This wheel turns the screw that sets how deep a tablet press fills its dies. It is driven by hand through a steel worm, a few turns at a time.

Heights are along the upright screw, from the worm's axis.
- Worm: four starts, module 2.5, right-handed, pitch diameter 40 mm, lead angle 14.5°; it crosses the screw at 90°, 45.8 mm away.
- The screw must turn once for five turns of the worm.
- Screw end: 16 mm diameter from -8.5 up to a 20 mm shoulder at 26.8, with a 5 x 5 x 20 mm key from 4 to 24. A 25 mm washer is drawn up against the wheel from below.
- The iron housing has its ceiling at 27, and its nearest wall 33 mm from the screw. When the screw is pulled upward, the wheel must bear on that ceiling.
- Torque on the screw: under 1 N·m. Greased.
- Quantity: 120 a year, two in each press.

Five to one from a four-start worm needs 20 teeth. At module 2.5 and 14.5° the pitch diameter is 51.6 mm, which with the worm's 40 mm gives the 45.8 mm between axes.

The teeth carry at most 1 N·m / 25.8 mm = 39 N, and only while someone turns the handwheel. A throat that wraps the worm is not worth its cost here. Plain right-hand helical teeth touch the worm near a point, which is enough, and an ordinary hob cuts them. Over the tips the wheel measures 56.6 mm and clears the wall by 4.7 mm.

Bronze CuSn12 runs well against the steel worm, and also against the iron ceiling. For that contact a 30 mm hub rises to 26.8, level with the screw's shoulder, and leaves 0.2 mm of play.

The wheel's lower face is at -9, 0.5 mm past the screw's end, so the washer clamps the wheel and not the screw. The blank is turned and reamed, and the keyway is broached right through.

The model, in CadQuery:

```python
"""Dosing worm wheel."""

import math
import cadquery as cq


def sin(angle):
    return math.sin(math.radians(angle))


def cos(angle):
    return math.cos(math.radians(angle))


def tan(angle):
    return math.tan(math.radians(angle))


def polar(radius, angle):
    return radius * cos(angle), radius * sin(angle)


KEYS = {16: (5, 5, 3), 20: (6, 6, 3.5), 28: (8, 7, 4), 30: (8, 7, 4), 40: (12, 8, 5), 50: (14, 9, 5.5), 70: (20, 12, 7.5), 80: (22, 14, 9)}  # DIN 6885: width, height, depth in the shaft
DOSING_WORM = (2.5, 4, 40, 20)


def lead_angle(pair):
    module, starts, diameter, _ = pair
    return math.degrees(math.asin(module * starts / diameter))


SHAFT_D = 16
DOSING_WHEEL_W = 18


def hub_bore(diameter, z, lead_in=0.8):
    """A reamed or bored fit with its lead-in at both ends."""
    r = diameter / 2
    return (
        cq.Workplane("XZ")
        .polyline([(0, z[0]), (r + lead_in, z[0]), (r, z[0] + lead_in), (r, z[1] - lead_in), (r + lead_in, z[1]), (0, z[1])])
        .close()
        .revolve(360, (0, 0, 0), (0, 1, 0))
    )


def keyway(shaft, z):
    width, height, depth = KEYS[shaft]
    return (
        cq.Workplane("XY", origin=(0, 0, z[0]))
        .box(shaft / 2 + height - depth + 0.3, width, z[1] - z[0], centered=(False, True, False))
    )


def gear_outline(module, teeth, backlash, helix=0, z=0, turn=0):
    """Involute teeth of 20 degrees, one of them on +x."""
    radius, pressure = module * teeth / cos(helix) / 2, math.atan(tan(20) / cos(helix))
    base, root, tip = radius * math.cos(pressure), radius - 1.25 * module, radius + module

    def half_tooth(r):
        roll = math.acos(min(base / r, 1))
        return math.degrees(math.pi / 2 / teeth - backlash / 2 / radius + math.tan(pressure) - pressure - math.tan(roll) + roll)

    radii = [base + (tip - base) * part for part in (0, 0.15, 0.4, 0.7, 1)]
    foot, step = half_tooth(base), 360 / teeth
    sketch = cq.Workplane("XY", origin=(0, 0, z)).moveTo(*polar(base, turn - foot))
    for k in range(teeth):
        middle = turn + step * k
        rising = [polar(r, middle - half_tooth(r)) for r in radii]
        falling = [polar(r, middle + half_tooth(r)) for r in reversed(radii)]
        sketch = (
            sketch.spline(rising[1:], includeCurrent=True)
            .threePointArc(polar(tip, middle), falling[0])
            .spline(falling[1:], includeCurrent=True)
            .lineTo(*polar(root, middle + foot))
            .threePointArc(polar(root, middle + step / 2), polar(root, middle + step - foot))
            .lineTo(*polar(base, middle + step - foot))
        )
    return sketch.close().val()


def helical_teeth(module, teeth, helix, width):
    """A rim about z = 0; a positive helix is right-handed."""
    twist = math.degrees(width * sin(helix) / (module * teeth))
    sections = [gear_outline(module, teeth, 0.08 * module, helix, side * width / 2, side * twist) for side in (-1, 0, 1)]
    return cq.Workplane(obj=cq.Solid.makeLoft(sections))


hub = (-DOSING_WHEEL_W / 2, 26.8)
wheel = (
    helical_teeth(DOSING_WORM[0], DOSING_WORM[3], lead_angle(DOSING_WORM), DOSING_WHEEL_W)
    .union(cq.Workplane("XY").circle(30 / 2).extrude(hub[1]).faces(">Z").chamfer(0.5))
    .cut(hub_bore(SHAFT_D, hub, 0.5))
    .cut(keyway(SHAFT_D, hub))
)

result = wheel
```
